Two of these parts close round the bottom limb of a one-piece U-shaped core and form the spool for a current sensor's winding; at 50,000 sensors that is 100,000 a year. The taped limb is 4.0 by 9.3 mm in section and runs between legs whose taped faces are 21.1 apart, and the spool must spin on it while 2,500 turns of wire, 0.171 mm over the enamel, are laid on. The coil can reach 141 °C, the case wall stands 11.4 from the spool's axis, and the wire's start has to leave past a leg without being scraped.

A wound coil cannot pass the core's bends, so the spool is split lengthwise. Each half has keys on one side and notches on the other. Two from the same mould key together, so that neither can shift on the other, and one tool serves both. The keys don't stop the halves from coming apart: a layer of 0.05 mm tape round the tube binds them before winding.

Glass-filled PPS stands 141 °C and stays stiff in a wall of 0.8 mm. The half parts on its joint face without a slide. For that, the inner face of the tube's key, 1 mm high, rises straight from the bore's edge, 5.15 from the spool's axis: if it followed the round of the bore, it would lean 0.1 over it at the tip and catch. The straight face leaves the tip 0.7 thick.

The bore radius is 5.15 mm, against 5.06 at the limb's corners, and it flares at the ends to clear the core's bends. A length of 20.7 leaves 0.2 to each leg.

Between the flanges there is 18.8 mm: 109 turns a layer, so 23 layers build 3.9. The flanges reach a radius of 10.9, which holds that build and leaves 0.5 to the case. A notch and a groove about 0.25 deep in the flange's outer face sink the wire's start clear of the leg.

CAD program (build123d, mm):

```python
"""Bobbin half."""

from build123d import *

DRAFT = 0.5
SMALL_EDGE = 0.3
PLAY = 0.1
FACE = 12.6
CORE_IN = 10.7
BOBBIN_L = 20.7
BOBBIN_T = 0.8
BORE_R = 5.15
FLANGE_R = 10.9
COIL_L = 18.8
TUBE_R = BORE_R + BOBBIN_T
KEY_Z, KEY_W, KEY_L, START_NOTCH, START_GROOVE = 8.7, 2, 1, 0.6, 0.35
CUT = Mode.SUBTRACT


def across(y):
    """The plane at y, with x and z as its axes."""
    return Plane.XZ.offset(-y)


def draw(outline, y0, y1, mode=Mode.ADD, angle=DRAFT):
    """Extrudes an outline in x and z from y0 to y1, narrowing by the draft angle."""
    way = (0, y1 - y0, 0)
    with BuildPart() as p:
        extrude(across(y0) * outline, abs(y1 - y0), dir=way)
        if angle:
            draft(p.faces().filter_by(Axis.Y, reverse=True), Plane((0, y0, 0), z_dir=way), angle)
    add(p.part, mode=mode)


def pad(x0, x1, z0, z1, r=0):
    """A rectangle between two corners."""
    with BuildSketch() as s:
        with Locations(((x0 + x1) / 2, (z0 + z1) / 2)):
            Rectangle(abs(x1 - x0), abs(z1 - z0))
        if r:
            fillet(s.vertices(), r)
    return s.sketch


def both_sides(right):
    """The corners of a symmetric outline, from those of its right half."""
    return right + [(-u, v) for u, v in reversed(right)]


def block(xs, ys, zs, mode=Mode.ADD):
    """A box between two values of x, of y and of z."""
    with Locations(tuple(sum(v) / 2 for v in (xs, ys, zs))):
        Box(*(abs(b - a) for a, b in (xs, ys, zs)), mode=mode)


def wrap(inside, outside, length=COIL_L):
    """A tube round the yoke, between two radii."""
    with BuildPart() as p:
        with BuildSketch(Plane.YZ):
            Circle(outside)
            Circle(inside, mode=CUT)
        extrude(amount=length / 2, both=True)
    return p.part


# Two alike key together into a round spool, which is spun on the core's yoke to wind it
with BuildPart() as p:
    for k in (-1, 1):
        draw(pad(k * COIL_L / 2, k * BOBBIN_L / 2, -FACE, FACE), 0, -FACE)
    add(wrap(BORE_R, TUBE_R, COIL_L + 1))
    split(bisect_by=Plane.XZ)
    add(wrap(BORE_R, FLANGE_R, 2 * BOBBIN_L), mode=Mode.INTERSECT)
    with BuildSketch():  # the bore flares toward the core's bends
        Polygon(*both_sides([(CORE_IN, 0), (CORE_IN, TUBE_R - 0.2), (COIL_L / 2, BORE_R - PLAY)]), align=None)
    revolve(axis=Axis.X, mode=CUT)
    for up, half, reach, mode in ((1, KEY_W / 2, KEY_L, Mode.ADD), (-1, KEY_W / 2 + 0.03, -KEY_L - PLAY, CUT)):  # keys and their notches
        with BuildPart(mode=mode):
            # The tube's key rises straight from the bore's edge, so that the mould parts; its notch takes the whole wall
            block((-half, half), (0, reach), (max(0, up * BORE_R), up * FLANGE_R))
            add(wrap(BORE_R - PLAY, TUBE_R), mode=Mode.INTERSECT)
            for k in (-1, 1):
                block((k * COIL_L / 2, k * BOBBIN_L / 2), (0, reach), (up * KEY_Z - half, up * KEY_Z + half))
    block((-BOBBIN_L, 0), (0, -START_NOTCH), (-TUBE_R, -TUBE_R - START_NOTCH), CUT)  # lets the wire's start out
    # The start lies sunk in this groove, clear of the core's leg while the bobbin spins
    draw(pad(-BOBBIN_L, START_GROOVE - BOBBIN_L / 2, PLAY - TUBE_R, -TUBE_R - START_NOTCH - PLAY, SMALL_EDGE), -FLANGE_R, 0, CUT)

result = p.part
```
